The battery, computer and power board of a floating instrument should come out as one unit. Design what carries them, 5 a year.

Datum: hull centre, z = 0 on top of the floor ribs. These are 3 mm wide, on the lines x = -190, -106, -22 and 84 and y = -108, -45 and 18, with pockets 7 mm deep between them. M4 floor threads: x = -106 and 84, y = -108 and 18. The battery, 0.4 kg, 38 x 38 mm and 141 mm along y, is centred at (-155, -45) on a foam pad, which holds its underside at z = 6; its two straps need M4 fixings at x = -183 and -127, y = -78 and -12. The computer's holes are 92 x 60 mm apart about (-68, -60), the power board's 72 x 68 mm about (34, -72). Both boards sit at z = 8, and a drive hangs 3 mm below the computer. One cable clip needs an M4 fixing at (40, 4).

A 28 mm ballast stack stands at (-190, -108), and the space past y = 40 belongs to the cameras. Air must reach the boards' undersides. The hull is dry, but weight counts.

A flat plate on the ribs, laser cut from 2 mm 5052, suits five a year and bends without cracking. It measures 269 x 146 mm. Both long edges are bent up 12 mm, which stiffens it between floor screws 190 mm apart and when it is lifted out loaded.

The ballast stack fixes the left edge: at x = -175 the plate clears it by 1 mm. The outer strap fixings lie beyond that, so they get two tabs, 16 x 18 mm, which pass the stack.

Eight 4.2 mm holes take clinched standoffs for the boards, and five 5.4 mm holes take clinched M4 nuts for straps and clip. Nothing is then loose when the unit is fitted out on the bench. The nuts, 7.9 mm across, stand 2 mm below the plate, in the pockets, and clear the nearest rib by 1.5 mm. The plate's top is at z = 2, which leaves 3 mm of air below the drive. Four windows, two of them right under the boards, let air through and save nearly 60 g.

CAD program (build123d, mm):

```python
"""Tray."""

from build123d import *

RIBS_X, RIBS_Y = (-190, -106, -22, 84, 190), (-108, -45, 18, 112)
TRAY_X, TRAY_Y, TRAY_T, TRAY_LIP = (-175, 94), (-118, 28), 2, 12
TRAY_TAB_L, TRAY_TAB_W, TRAY_WINDOW_R = 16, 18, 6
TRAY_WINDOWS = ((-68, -60, 70, 56), (34, -72, 56, 56), (-64, -2, 64, 28), (34, -17, 90, 20))  # x, y, length, width
BATTERY_X = -155
BATTERY_Y = -45
STRAP_SCREW_X = 28
STRAP_Y = 33
POST_D = 4.2
CLINCH_D = 5.4
COMPUTER_AT = (-68, -60)
COMPUTER_HOLES = (92, 60)
BOARD_AT = (34, -72)
BOARD_HOLES = (72, 68)
M3 = 3
M4 = 4
CLEARANCE = {M3: 3.4, M4: 4.5}


def row(count, pitch):
    return [(k - (count - 1) / 2) * pitch for k in range(count)]


def grid(xs, ys, at=(0, 0)):
    return [(at[0] + x, at[1] + y) for x in xs for y in ys]


def corners(size, at=(0, 0)):
    return grid(row(2, size[0]), row(2, size[1]), at)


TRAY_SCREWS = grid((RIBS_X[1], RIBS_X[3]), (RIBS_Y[0], RIBS_Y[2]))
STRAPS = grid([0], row(2, 2 * STRAP_Y), (BATTERY_X, BATTERY_Y))
STRAP_SCREWS, TRAY_CLIP = corners((2 * STRAP_SCREW_X, 2 * STRAP_Y), (BATTERY_X, BATTERY_Y)), (40, 4)
TRAY_POSTS = corners(COMPUTER_HOLES, COMPUTER_AT) + corners(BOARD_HOLES, BOARD_AT)
TRAY_NUTS = STRAP_SCREWS + [TRAY_CLIP]

(x0, x1), (y0, y1) = TRAY_X, TRAY_Y
with BuildPart() as tray:
    with BuildSketch(Plane.YZ.offset(x0)) as section:
        with BuildLine():
            FilletPolyline((y0, TRAY_LIP), (y0, 0), (y1, 0), (y1, TRAY_LIP), radius=2 * TRAY_T)
            FilletPolyline((y0 + TRAY_T, TRAY_LIP), (y0 + TRAY_T, TRAY_T), (y1 - TRAY_T, TRAY_T), (y1 - TRAY_T, TRAY_LIP), radius=TRAY_T)
            Line((y0, TRAY_LIP), (y0 + TRAY_T, TRAY_LIP))
            Line((y1, TRAY_LIP), (y1 - TRAY_T, TRAY_LIP))
        make_face()
    extrude(amount=x1 - x0, dir=(1, 0, 0))
    with BuildSketch() as tabs:
        with Locations(*[(x0, y) for _, y in STRAPS]):
            Rectangle(TRAY_TAB_L, TRAY_TAB_W, align=(Align.MAX, Align.CENTER))
        fillet(tabs.vertices().group_by(Axis.X)[0], 2 * TRAY_T)
    extrude(amount=TRAY_T)
    with BuildSketch():
        for x, y, length, width in TRAY_WINDOWS:
            with Locations((x, y)):
                RectangleRounded(length, width, TRAY_WINDOW_R)
        for d, places in ((CLEARANCE[M4], TRAY_SCREWS), (POST_D, TRAY_POSTS), (CLINCH_D, TRAY_NUTS)):
            with Locations(*places):
                Circle(d / 2)
    extrude(amount=TRAY_T, mode=Mode.SUBTRACT)

result = tray.part
```
